- Closes the front end of a hollow, coil-carrying bank on a rail cart's deck, and keeps dust out.
- Datum: deck top, deck front edge, cart centre line.
- The bank's skin is 10 thick and starts 5 behind the deck's front edge. Inside, its flank rises at 45° from 314 off the centre line. It then folds with an inside radius of 16 into the top, whose underside is 272 above the deck there and falls 3.3° to the rear.
- The bank's outer wall has its inner face at 858.
- A swinging load may knock the cap with 10 kN.
- One for each bank, left and right: 120 a year.

The cap has to fill the bank's section closely, since it also seals it. The outline is a four-sided plate, 542 along the deck and 272 along the top, with its crest corner rounded to 17 to clear the fold's 16. The toe is blunted by 2 mm, because a knife edge would burn away in welding.

It stands 15 behind the deck's front edge, so the skin overhangs it by 10 and forms a ledge for a fillet weld all round. The corners are not cut back, as gaps would let dust in.

For the knock, a strip 200 wide and 272 high sees 680 N m, or about 204 MPa at 10 mm thickness; S355 takes that without a dent. A laser-cut flat can be turned over, so one drawing serves both banks.

The model, in build123d:

```python
"""Front bank cap, drawn flat: x runs outward from the cart's centre line and y up from the deck's top.
z = 0 is the plate's mid-plane, 20 behind the deck's front edge."""

from math import cos, radians, sqrt, tan
from build123d import *

THIN = 10
TILT = 3.3  # the banks fall to the rear by this angle
SLOPE = tan(radians(TILT))
FLOOR_HALF, BANK_OUT, BANK_H, BANK_FRONT, BANK_R = 300, 870, 283, 5, 16
WALL_X = BANK_OUT - 2 - THIN / 2
CAP_INSET = 15


def corners(sketch, *points):
    """The sketch's vertices nearest to the points."""
    return [sketch.vertices().sort_by_distance((*p, 0))[0] for p in points]


def bank_top(y):
    """Height of a bank's top above the deck."""
    return BANK_H - (y - BANK_FRONT) * SLOPE


def bank_inside(y):
    return bank_top(y) - THIN / cos(radians(TILT))


y = BANK_FRONT + CAP_INSET
t = THIN
snipe = 0

height, toe, wall = bank_inside(y + t / 2), FLOOR_HALF + THIN * sqrt(2), WALL_X - THIN / 2
with BuildPart() as plate:
    with BuildSketch() as outline:
        Polygon((toe + max(snipe, 2), 0), (wall, 0), (wall, height), (toe + height, height),
                (toe + max(snipe, 2), max(snipe, 2)), align=None)
        fillet(corners(outline, (toe + height, height)), BANK_R + 1)
        if snipe:
            chamfer(corners(outline, (wall, 0), (wall, height)), snipe)
    extrude(amount=t / 2, both=True)

result = plate.part
```
